This part carries a mower's blade motor and slides up and down with it. The datum is the spindle axis and the part's underside, in mid-travel; travel is ±35 mm.

- Motor: 52 mm across, 64 long, shaft down; spigot 22 mm, four M4 holes on a 36 mm circle. An O-ring 46 x 2 seals its face.
- Rods: two of 10 mm, 78 mm behind, ±48 sideways, with fixed stops at heights 51 and 161. Flanged bushes, 12 mm outside with 1 mm flanges, run on them.
- Lift nut: 86 mm behind, body 12 mm, two screws at ±12, seat at height 119.
- Magnet, 6 x 3 mm: 94 behind, 25 left, underside at 101.
- Below: a shield on four screws on a 65 mm circle. Round it: a bellows, 92.8 mm inside. Its lower flange, 76 mm inside, is clamped between the shield and the part's underside; its fixed clamp ring, at the upper end, tops out at 71.6.

Moving weight is 18 N; the nut pushes up to 200 N. Wet below, dry above.

The clamp ring decides the shape. At the lowest setting it stands 71.6 + 35 = 106.6 mm above the underside, so the arm to the rods can leave the cup only above that. Its underside is at 108 mm. The result is a deep cup, 83 mm across at the bottom, with an arm near its rim.

The stops are 110 mm apart and the travel is 70, so the guides may be 40 mm long over the bush flanges. The sleeves are 38 mm. Their bores are moulded undersize and reamed in line to 12 mm, because two bushes out of line would bind with the load 78 mm away. Ribs on the arm tie sleeves and nut seat to the cup.

The floor is 3 mm thick. The motor's screw holes lie inside the O-ring's groove, and the shield's end in closed bosses, so neither lets water into the dry room. PA6-GF30 stays stiff beside a warm motor. A two-plate mould forms it all.

The model, in CadQuery:

```python
"""Motor cup. The z axis is the spindle's, x points forward and y left. The underside is at z = 88, so heights here are 88 more than those from the underside."""

import math
import cadquery as cq

WALL = 3
DRAFT = 1
SIDES = (1, -1)
COVE = WALL / 2
ROOT = 0.8
LARGE, SMALL = (3.9, 13, 3.2, 4.4, 8.4), (2.9, 9.5, 2.4, 3.3, 6.2)
BUSH = (10, 12, 10, 18, 1)  # ISO 3547 flanged bush: bore, outside, length, flange, its thickness
CUT_HEIGHT = 55
DISC_X = 170
CUP_Z, CUP_R, ARM_Z, SLEEVE = CUT_HEIGHT + 33, 41.5, 199, (175, 213)
SHIELD_SCREW_R = 32.5
BLADE_MOTOR_R = 18
ROD_X = 92
ROD_Y = 48
LEAD_X = 84
NUT_SCREW_Y = 12
HOME_AT = (76, 25, 151)
HOME_MAGNET_Z = ARM_Z - 10
GUIDE_BORES = [(ROD_X - DISC_X, s * ROD_Y, *SLEEVE) for s in SIDES]
ORING_GROOVE = (45.3, 50.7, 1.5)
NUT_Z = 207


def tan(degrees):
    return math.tan(math.radians(degrees))


def polar(r, degrees):
    return r * math.cos(math.radians(degrees)), r * math.sin(math.radians(degrees))


def pin(x, y, z0, z1, d, draft=0):
    """A round feature of diameter d at z0, which narrows toward z1 by the draft."""
    plane, length = cq.Plane(origin=(x, y, z0), xDir=(1, 0, 0), normal=(0, 0, z1 - z0)), abs(z1 - z0)
    if draft:
        solid = cq.Solid.makeCone(d / 2, d / 2 - length * tan(draft), length)
    else:
        solid = cq.Solid.makeCylinder(d / 2, length)
    return solid.moved(cq.Location(plane))


def taper(x, y, z0, z1, d, draft):
    """A slender drafted pin, turned from its flank."""
    mouth, end = (d / 2, z0), (d / 2 - abs(z1 - z0) * tan(draft), z1)
    return (
        cq.Workplane("XZ", origin=(x, y, 0))
        .moveTo(0, z0)
        .lineTo(*mouth)
        .bezier([mouth, end])
        .lineTo(0, z1)
        .close()
        .revolve(360, (0, 0, 0), (0, 1, 0))
    )


def boss(x, y, tip, root, screw=LARGE):
    return pin(x, y, tip, root, screw[4], -0.7)


def pilot(x, y, tip, floor, screw=LARGE):
    return taper(x, y, tip, floor, screw[2], 0.6)


def rib(a, b, root, tip, thickness=2):
    """A drafted rib from a to b, of that thickness at its root."""
    start, high = cq.Vector(*a, root), abs(tip - root)
    run, up = cq.Vector(*b, root) - start, cq.Vector(0, 0, tip - root).normalized()
    side, lean = run.normalized().cross(up), high * tan(0.6)
    plane = cq.Plane(origin=start - side * (thickness / 2), xDir=run, normal=side)
    wedge = cq.Solid.makeWedge(run.Length, high, thickness, lean, lean, run.Length - lean, thickness - lean)
    return wedge.moved(cq.Location(plane))


def add_rounded(body, features, radius):
    """Adds features to a moulding, and rounds the inside corners that this makes."""
    pieces = [body.val(), *features]

    def is_joint(edge):
        middle = cq.Vertex.makeVertex(*edge.positionAt(0.5).toTuple())
        return sum(piece.distance(middle) < 1e-3 for piece in pieces) > 1

    joined = cq.Workplane(obj=body.val().fuse(*features).clean())
    return joined.edges().filter(is_joint).fillet(radius)


top, under, floor, rod_x, lead_x = ARM_Z + 12, ARM_Z - WALL, CUP_Z + WALL, ROD_X - DISC_X, LEAD_X - DISC_X
magnet, neck = (HOME_AT[0] - DISC_X, HOME_AT[1]), CUP_R + 1.9
shield_screws = [polar(SHIELD_SCREW_R, 45 + 90 * k) for k in range(4)]

cup = (
    cq.Workplane("XZ")
    .polyline([
        (0, CUP_Z), (CUP_R, CUP_Z), (neck, under), (neck + 2, under),
        (neck + 2, ARM_Z), (neck, ARM_Z), (neck - 0.2, top), (0, top),
    ])
    .close()
    .revolve(360, (0, 0, 0), (0, 1, 0))
    .edges("%CIRCLE")
    .filter(lambda e: abs(e.radius() - neck) < 0.01)
    .fillet(COVE)
)

# The arm grows out of the cup's flange, with its guide sleeves, ribs and the nut's bosses
half = [(rod_x - 24, 36), (rod_x - 10, ROD_Y + 12), (rod_x + 14, ROD_Y + 12), (-12, 40)]
arm = (
    cq.Workplane("XY", origin=(0, 0, under))
    .polyline(half + [(x, -y) for x, y in reversed(half)])
    .close()
    .extrude(WALL)
    .edges("|Z")
    .fillet(5)
)
cup = cup.union(arm)
cup = add_rounded(cup, [pin(rod_x, side * ROD_Y, end, ARM_Z - 1.5, 18, -0.7) for side in SIDES for end in SLEEVE], COVE)

ribs = [
    ((rod_x + 6, ROD_Y + 4), (-20, 33), top - 1),
    ((lead_x + 7, 20), (-33, 20), top - 1),
    ((rod_x + 2, ROD_Y - 6), (rod_x + 2, 20), top - 2),
]
cup = add_rounded(
    cup,
    [rib((x, side * y), (u, side * v), ARM_Z - 1, tip, 2.4) for (x, y), (u, v), tip in ribs for side in SIDES],
    ROOT,
)
cup = add_rounded(
    cup,
    [boss(lead_x, side * NUT_SCREW_Y, NUT_Z, ARM_Z - 1, SMALL) for side in SIDES]
    + [pin(*magnet, HOME_MAGNET_Z, under + 1, 10, -DRAFT)],
    ROOT,
)

cavity = cq.Workplane(obj=pin(0, 0, floor, top, 2 * CUP_R - 5.6, -DRAFT)).faces("<Z").edges().fillet(COVE)
cup = cup.cut(cavity)
cup = add_rounded(cup, [boss(x, y, floor + 10.5, floor - 1) for x, y in shield_screws], ROOT)

holes = [pilot(lead_x, side * NUT_SCREW_Y, NUT_Z, ARM_Z, SMALL) for side in SIDES]
holes += [
    pin(lead_x, 0, under - 1, ARM_Z + 1, 12.4),
    pin(*magnet, HOME_MAGNET_Z, HOME_MAGNET_Z + 3, 6.1),
    pin(*magnet, HOME_MAGNET_Z + 5, ARM_Z + 1, 5, -DRAFT),
    pin(0, 0, CUP_Z, floor, 22.2),
]
holes += [pilot(x, y, CUP_Z, floor + 8.2) for x, y in shield_screws]
holes += [pin(*polar(BLADE_MOTOR_R, 90 * k), CUP_Z, floor, 4.4) for k in range(4)]

bore, outside, depth = ORING_GROOVE
holes.append(cq.Workplane("XY", origin=(0, 0, floor - depth)).circle(outside / 2).circle(bore / 2).extrude(depth))

# The holes for the flanged bushes, with a lead-in at each end
for x, y, low, high in GUIDE_BORES:
    holes.append(pin(x, y, low, high, BUSH[1]))
    holes += [pin(x, y, end, end + way * 1.6, BUSH[1] + 1, 45) for end, way in ((low, 1), (high, -1))]

for hole in holes:
    cup = cup.cut(hole)

result = cup
```
